The rod of a stop cylinder needs an end piece that a moving carriage runs against.
- Rod: 8 mm, with an M6 thread 12 mm long in front of its shoulder. The shoulder stands 5 mm in front of the cylinder's head when drawn in and moves out 100 mm.
- When out, the contact face must be 127 mm in front of the head.
- The carriage meets it with the edge of an 8 mm thick aluminium plate, which reaches from 1 mm on one side of the rod's axis to 7 mm on the other.
- A fixed block lies 11 mm from the axis, alongside the rod's path.
- The carriage, 2.1 kg, arrives at 250 mm/s; the cylinder can push 157 N.
- It must not rust or wear a dent into the plate. Output: 20 a year.

The rod's shoulder gets to 105 mm, so the piece must be 22 mm long. I turn it from 303 stainless bar, which cuts easily and needs no coating on a face that gets struck.

The diameter is the real choice. The fixed block allows a radius below 11 mm; 14 mm across leaves 4 mm of air. With a 0.5 mm chamfer, about 79 mm² of the face meets the plate's edge, so 157 N presses with 2 MPa. The blow itself is only ½ x 2.1 x 0.25² = 0.07 J. Aluminium takes both without a dent.

An M6 thread 14 mm deep swallows the rod's 12 mm, so the piece seats on the shoulder and its length alone sets the stopping place. The core hole goes to 16 mm, which leaves 6 mm of solid steel behind the contact face.

The model, in CadQuery:

```python
"""Stop tip. The end that seats on the rod's shoulder lies on z = 0, and the contact face on z = -22."""

import cadquery as cq

PITCH = {2: 0.4, 3: 0.5, 4: 0.7, 5: 0.8, 6: 1, 8: 1.25, 10: 1.5}
TAP_DRILL = {2: 1.6, 3: 2.5, 4: 3.3, 5: 4.2, 6: 5, 8: 6.8, 10: 8.5}
TIP_D = 14
TIP_L = 22
TIP_THREAD = 14


def tapped(wp, m, depth):
    """A blind thread, with its core hole two pitches deeper."""
    return wp.cboreHole(TAP_DRILL[m], m, depth, depth + 2 * PITCH[m])


def make_stop_tip():
    tip = (
        cq.Workplane("XY")
        .circle(TIP_D / 2)
        .extrude(-TIP_L)
        .edges("%CIRCLE")
        .chamfer(0.5)
    )
    return tapped(tip.faces(">Z").workplane(origin=(0, 0, 0)), 6, TIP_THREAD)


result = make_stop_tip()
```
